A guide foot hangs under a vertical slider on two of these pins and is pushed down by a spring round each. It lands on vial caps and is pushed up by as much as 35 mm.

Take the slider's top face as datum. The slider guides each pin in a reamed 6.05 mm bore from 0 to 16 mm down. Below that the spring, 7.6 mm inside, surrounds the pin. The foot's upper face hangs 74 mm down at rest, with a blind hole 5.9 mm across and 7 mm deep for each pin. The pin must stop the foot there by bearing on the slider's top. A frame edge stands 9 mm from the pin's axis above the slider. Between the two pins the needle holder's head, 10 mm across, sits on the slider with its axis 10 mm from each pin's.

Each spring gives 4 N at rest and 9 N at full lift. Solvent vapour, no lubrication. 400 a year.

The guide bore sets the diameter: 6.0 mm, 0.05 mm under the bore, and 0.8 mm clear of the spring all round. I turn the pin from 303 stainless, which machines freely and does not rust in the vapour.

The lower 6.5 mm goes into the foot's 5.9 mm hole and is knurled there, so it holds by pressing alone. The hole's last 0.5 mm stays free.

For the stop I cut a groove 4 mm across and 0.75 mm wide, starting level with the slider's top, for a 0.7 mm retaining clip. The clip is 9 mm across, so it bears on the slider and stays 4.5 mm from the frame's edge. The needle holder's head is nearer: the clip clears it by 0.5 mm, or 0.35 mm if it spreads to 9.3 mm when fitted, so no larger clip may be used. A solid head would not pass the guide bore, and the pin has to enter from below with the foot. Above the groove 1.25 mm of full diameter remains against a 4 N pull. Overall length is 82.5 mm.

The model, in build123d:

```python
"""Locator pin."""

from build123d import *

LOCATOR = (16, 31, 16)
LOCATOR_Z = -90
PIN_D = 6
PIN_SEAT = 6.5
CLIP_GROOVE = 0.75
LOCATOR_PIN_Z = LOCATOR_Z + LOCATOR[2] - PIN_SEAT


def clipped_pin(foot):
    return [(PIN_D / 2, foot), (PIN_D / 2, 0), (2, 0), (2, CLIP_GROOVE), (PIN_D / 2, CLIP_GROOVE), (PIN_D / 2, 2)]


outline = clipped_pin(LOCATOR_PIN_Z)
bore = 0

with BuildPart() as piece:
    with BuildSketch(Plane.XZ):
        Polygon((bore / 2, outline[0][1]), *outline, (bore / 2, outline[-1][1]), align=None)
    revolve(axis=Axis.Z)

result = piece.part
```
